The floor on which a 4.6 kg battery slides into an aircraft's plastic pod. Datum: the axis of the battery's upright M4 screw; distances run rearward.

- Battery: 78 mm wide, standing from 9 to 231 mm. Its screw ends in a thread in this part.
- Pod: a flat shelf from wall to wall, from −16 to 30 mm, with a 10 mm hole round the axis. Behind it 2 mm ribs at 104 and 167 mm and a 3 mm web at 205 mm, all level with the shelf.
- The web's opening is 92 mm wide at this height.
- Catapult launch: the battery pushes rearward with 390 N through its screw. In flight it presses down with up to 180 N.
- The pod expands more with heat than metal does.
- 50 a year.

The screw needs a metal thread and the battery a smooth floor that guides it. A folded channel of 1.2 mm 5052-H32 gives both, and this alloy bends without cracking. It is 252 mm long, so it carries the whole battery.

The channel is 83 mm wide, which leaves the battery 1.3 mm on each side and passes the web's opening. Its 12 mm sides guide the battery and stiffen the floor between the ribs.

A clinch nut sits in a 5.4 mm hole, 16 mm from the front edge, and hangs in the shelf's hole. The floor round it is bonded to the shelf on about 2,900 mm², so 390 N shears the glue with 0.13 MPa. Behind the shelf it lies loose, because glue along the whole length would fight the pod's expansion.

Two 48 × 80 mm windows save about 24 g. Strips 17.5 mm wide remain beside them to rest on the ribs.

The part in CadQuery (millimetres):

```python
"""Tray. A channel in which the battery slides; its z = 0 is the underside.
Its y runs forward from the rear edge, and the axis of the battery's screw stands at y = 236."""

import cadquery as cq

BATTERY = (78, 222, 146)
BATTERY_Y = 375
BATTERY_TAB = 15
TRAY_SPAN = (370, 622)
TRAY_T = 1.2
TRAY_SIDE = 12
TRAY_HALF = 41.5

BATTERY_SCREW_Y = BATTERY_Y + BATTERY[1] + BATTERY_TAB / 2 + 1.5


def tray_windows():
    return (
        cq.Workplane("XY")
        .pushPoints([(0, y + 80 / 2) for y in (42, 140)])
        .rect(48, 80)
        .extrude(TRAY_T)
        .edges("|Z")
        .fillet(10)
    )


r = TRAY_T
length = TRAY_SPAN[1] - TRAY_SPAN[0]

channel = (
    cq.Workplane("XY", origin=(0, 0, r))
    .box(2 * (TRAY_HALF - r), length, TRAY_SIDE, centered=(True, False, False))
    .edges("|Y and <Z")
    .fillet(r)
)
screw_hole = (
    cq.Workplane("XY")
    .center(0, BATTERY_SCREW_Y - TRAY_SPAN[0])
    .circle(5.4 / 2)
    .extrude(r)
)

result = (
    cq.Workplane("XY")
    .box(2 * TRAY_HALF, length, TRAY_SIDE, centered=(True, False, False))
    .edges("|Y and <Z")
    .fillet(2 * r)
    .cut(channel)
    .cut(screw_hole)
    .cut(tray_windows())
)
```
